Each of four window ports on an underwater vehicle, one for a camera and three for lamps, has a round 80 mm pane, of acrylic or glass, that the sea presses onto its seat; this part keeps the pane in when the pressure inside is the higher, up to 0.7 bar before a relief valve opens. It lies on the flat outer face of an aluminium cap 107.95 mm in diameter, over a soft gasket of 85 mm outside and 70 mm bore that covers the pane's rim, and is held by four M4 screws on a 48.4 mm radius at 45° to the axes, which on one lamp also hold a thin shade. The view through the 62 mm aperture must stay open, in salt water, and 100 are needed a year.

The most that the pane can push outward is 0.07 MPa over 5,027 mm², or 350 N, so each screw holds 88 N. A flat ring is enough. At 3.04 mm thick, and taken as a straight beam from screw to screw, a quarter of it bends at 88 × 76 / (8 × 29 mm³) = 29 MPa.

I laser-cut it from 5052 sheet. Being aluminium, it sets up no galvanic couple with the cap, and hard anodising guards both faces. The outside follows the cap at 107.95 mm, so there is no ledge to catch a line.

The bore matches the gasket at 70 mm. That covers 5 mm of the pane all round, yet stays 4 mm outside the 62 mm aperture on every side, so it hardly narrows the view. The four 4.5 mm holes leave 3.3 mm of metal to the rim. There is no thread and no sealing face, and tumbling finishes the edges.

CAD program (OpenSCAD, mm):

```openscad
// Bezel.

$fn = 192;

SHEET = 3.04;
CLEAR_4 = 4.5;
CAN_D = 107.95;
BEZEL_BORE = 70;
BEZEL_SCREW_R = 48.4;
BEZEL_SCREWS = [45, 135, 225, 315];
eps = 0.01;

module hole(d) {
    translate([0, 0, -eps])
        cylinder(d = d, h = SHEET + 2 * eps);
}

// Places on a bolt circle.
module circle_of(radius, angles) {
    for (a = angles)
        rotate([0, 0, a])
            translate([radius, 0, 0])
                children();
}

difference() {
    cylinder(d = CAN_D, h = SHEET);
    hole(BEZEL_BORE);
    circle_of(BEZEL_SCREW_R, BEZEL_SCREWS)
        hole(CLEAR_4);
}
```
